- Closes the hub of a six-armed drone and takes the heat of twelve motor controllers, six on each face.
- Positions from the hub centre; arms every 60°, sides midway between.
- Arm blocks below: two M4 at 186 mm out, ±22 mm across; at 132 mm, one M3 19.5 mm to the right looking outwards, and 19.5 mm to the left a way for the 2.5 mm key to the pinch screw sunk in the block.
- Spacers: M3 at 100 mm on the side lines.
- Upper controllers: M3 at 131 mm on the side lines, ±31 mm, driven from above. Lower ones, which have threads of their own: M3 at 161.5 mm, ±20 mm.
- Deck posts: M3 at 66 mm, at 60°, 120°, 240° and 300°.
- Plugs and fuses on a board below, within 54 mm of the centre, must be reached from above.
- Leads with plugs need 20 mm clear ways at 86 mm on the arm lines, and at 94 mm along the side lines, 18 mm to their right looking outwards.
- Each arm lifts up to 177 N at 800 mm.
- 20 needed yearly.

Heat and flatness decide this piece. Aluminium 6061-T6 sheet conducts well, and a flat plate lets controllers lie on both faces with thermal paste. I take 2 mm, laser-cut and anodised.

The upper controllers' screws need threads that 2 mm sheet can't give. Twelve 4.2 mm holes take press nuts, so those screws are driven from above without reaching into the hub. The lower controllers have their own threads and need only clearance holes.

A 116 mm opening exposes the board's plugs and fuses; with 2 mm of edge trim all round it stays 112 mm clear. It ends 6 mm short of the deck posts' holes. Twelve 24 mm holes take rubber grommets with the 20 mm bore that the lead plugs need.

The outline is a hexagon 185 mm to its sides, trimmed to 195 mm at the arms.

The model, in CadQuery:

```python
"""Top plate. Also the heat sink of all twelve controllers, which are screwed to its two faces on thermal paste."""

from math import cos, radians, sin
import cadquery as cq

ARM_ANGLES = (240, 300, 0, 60, 120, 180)        # the two front arms first
M3_CLEAR = 3.4
M4_CLEAR = 4.5
PLATE_T = 2
HUB_SIDE, HUB_ROOT = 185, 195                   # from the centre to the plates' edges
PANEL_AT = 182
PANEL_T = 1.5
ROOT_AT = 193
ROOT_T = 14
SPACER_AT = 100
PHASE_HOLE_AT = 86
GROMMET_HOLE_D = 24
FEED_HOLE = (94, -18)                           # takes the supply and signal leads down to a lower controller
WELL_D = 116
DECK_POST_AT = 66
ESC_W = 38
ESC_AT = 131
ESC_SCREWS = 62
PRESS_NUT_HOLE_D = 4.2
ESC_BASE_SCREWS = 40
PANEL_SEAT = PANEL_AT - PANEL_T
LOWER_ESC_AT = PANEL_SEAT - ESC_W / 2
ROOT_SCREWS = 44
CLAMP_AT = 132
CLAMP_SCREWS = 39
SIGNS = (-1, 1)


def polar(r, angle, across=0):
    """The point r out along angle, and across to the left of that line."""
    a = radians(angle)
    return r * cos(a) - across * sin(a), r * sin(a) + across * cos(a)


SIDE_ANGLES = [a - 30 for a in ARM_ANGLES]
ROOT_HOLES = [polar(ROOT_AT - ROOT_T / 2, a, s * ROOT_SCREWS / 2) for a in ARM_ANGLES for s in SIGNS]
CLAMP_HOLES = [polar(CLAMP_AT, a, s * CLAMP_SCREWS / 2) for a in ARM_ANGLES for s in SIGNS]
SPACER_HOLES = [polar(SPACER_AT, a) for a in SIDE_ANGLES]
ESC_HOLES = [polar(ESC_AT, a, s * ESC_SCREWS / 2) for a in SIDE_ANGLES for s in SIGNS]
LOWER_ESC_HOLES = [polar(LOWER_ESC_AT, a, s * ESC_BASE_SCREWS / 2) for a in SIDE_ANGLES for s in SIGNS]
DECK_POSTS = [polar(DECK_POST_AT, a) for a in (60, 120, 240, 300)]
LEAD_HOLES = [polar(PHASE_HOLE_AT, a) for a in ARM_ANGLES] + [polar(FEED_HOLE[0], a, FEED_HOLE[1]) for a in SIDE_ANGLES]
thickness = PLATE_T
holes = {M3_CLEAR: DECK_POSTS + LOWER_ESC_HOLES, PRESS_NUT_HOLE_D: ESC_HOLES, WELL_D: [(0, 0)], GROMMET_HOLE_D: LEAD_HOLES}

root_hexagon = (
    cq.Workplane("XY")
    .polygon(6, 2 * HUB_ROOT / cos(radians(30)))
    .extrude(thickness)
    .rotate((0, 0, 0), (0, 0, 1), 30)
)
part = (
    cq.Workplane("XY")
    .polygon(6, 2 * HUB_SIDE / cos(radians(30)))
    .extrude(thickness)
    .intersect(root_hexagon)
    .edges("|Z")
    .fillet(4)
)
for d, places in [(M4_CLEAR, ROOT_HOLES), (M3_CLEAR, CLAMP_HOLES + SPACER_HOLES), *holes.items()]:
    part = part.cut(cq.Workplane("XY").pushPoints(places).circle(d / 2).extrude(thickness))

result = part
```
